- Passes the clamping force from a gear to the bearings on the output shaft of a robot wrist.
- Datum: the gear's back face. It is flat to Ø40, and three drive pins stand in it within Ø26.
- A shim of 30 mm bore begins at 5.5 mm. Behind it are the bearing's inner rings, 30 mm bore and about 38 mm outside.
- The shaft is 30 mm from 0.8 mm on, and smaller before that.
- The surrounding housing bore is 48 mm and stands still, while the part turns with the shaft.
- One M6 screw clamps the stack with up to 10 kN.
- Runs in grease. 1,500 a year.

This ring has to be square and of known length, and press only on parts that turn. Its length is 5.5 mm, the distance from gear to shim. The shim is picked to set the gear, so the ring itself needs no fitting.

The bore of 30.4 mm slides over the shaft and clears the pins. The outside of 36 mm stays within the bearing's inner rings, so it cannot push through the shim on to cage or outer ring. It also leaves 6 mm to the housing.

Inside its 0.3 mm chamfers each face has π / 4 × (35.4² − 31²) = 229 mm². At 10 kN that is 44 MPa, which mild steel bears easily.

It is cut from drawn tube and faced at both ends.

The model, in CadQuery:

```python
"""Flange spacer."""

import cadquery as cq

PILOT_H = 6
BEARINGS = {"7006DB": (30, 55, 26)}
SHIM = 0.5  # as drawn; each is picked from 0.3 to 0.7 in steps of 0.02, to set one bevel gear's mounting distance or a pair of bearings' preload
TILT_NOSE = 62
MITRE_BACK = 24
NOSE_BEARING_X = TILT_NOSE - PILOT_H - BEARINGS["7006DB"][2]

SPACERS = {  # bore, outside, length
    "Flange spacer": (BEARINGS["7006DB"][0] + 0.4, 36, NOSE_BEARING_X - MITRE_BACK - SHIM),
}


def ring(inside, outside, length, edge=0.3):
    return (
        cq.Workplane("XY")
        .circle(outside / 2)
        .circle(inside / 2)
        .extrude(length)
        .edges("%CIRCLE")
        .chamfer(edge)
    )


result = ring(*SPACERS["Flange spacer"])
```
